When this quadcopter lands tail-down on gravel, the edge of its lower deck gets chewed. I want a small sacrificial piece under the tail.

It sits against the deck's flat underside, held by the two M3 button-head screws that already go up into the tail spacers. Those are at x = ±7.5 from the centre line; call their line y = 0, aft positive. The screws are 10 mm long, the deck is 3 mm thick, and I want at least 4 mm of thread in the spacer. The deck ends 4 to 6 mm behind the screws. The heads of four arm screws, 5.7 mm across, lie at (±8.45, -10.1) and (±16.1, -7.75) and must stay reachable. The ground is 6 mm below the deck, and the 1.65 mm screw heads must not touch it. Make 500 a year, as light as you can.

A wear piece this small should be cheap to replace and easy to cut, so it is a flat plate of 2 mm phenolic laminate, routed in one set-up.

Thickness is limited from both sides. With 2 mm of guard and 3 mm of deck, the 10 mm screw still has 5 mm in the spacer. The screw head then ends 6 - 2 - 1.65 = 2.35 mm above the ground.

The outline follows the deck's tail but stands about 1 mm outside it, so a scrape meets the guard first. Its front edge stays about 2.6 mm clear of the arm screws' heads, so an arm can be changed without removing the guard. The two holes are plain 3.2 mm clearance, because the guard doesn't locate anything.

The model, in CadQuery:

```python
"""Rear guard. +y is aft, and the screws' line is at y = 62 here, not 0; the face at z = 2 lies against the deck."""

import cadquery as cq

PLATE_T = 2
TAIL_POST = (7.5, 62)
M3_CLEAR = 3.2
REAR_GUARD = [(0, 59, 10), (6, 57, 3), (14, 58.5, 3), (12, 69, 3.5), (0, 67, 10)]


def pair(x, y):
    return [(-x, y), (x, y)]


def rounded(corners, thickness):
    """A plate through corners (x, y, radius)."""
    plate = cq.Workplane("XY").polyline([corner[:2] for corner in corners]).close().extrude(thickness)
    for x, y, r in corners:
        plate = plate.edges(cq.selectors.NearestToPointSelector((x, y, thickness / 2))).fillet(r)
    return plate


def whole(half):
    """The corners of an outline that is symmetric about x = 0."""
    return half + [(-x, y, r) for x, y, r in reversed(half) if x]


holes = cq.Workplane("XY").pushPoints(pair(*TAIL_POST)).circle(M3_CLEAR / 2).extrude(PLATE_T)
guard = rounded(whole(REAR_GUARD), PLATE_T).cut(holes)

result = guard
```
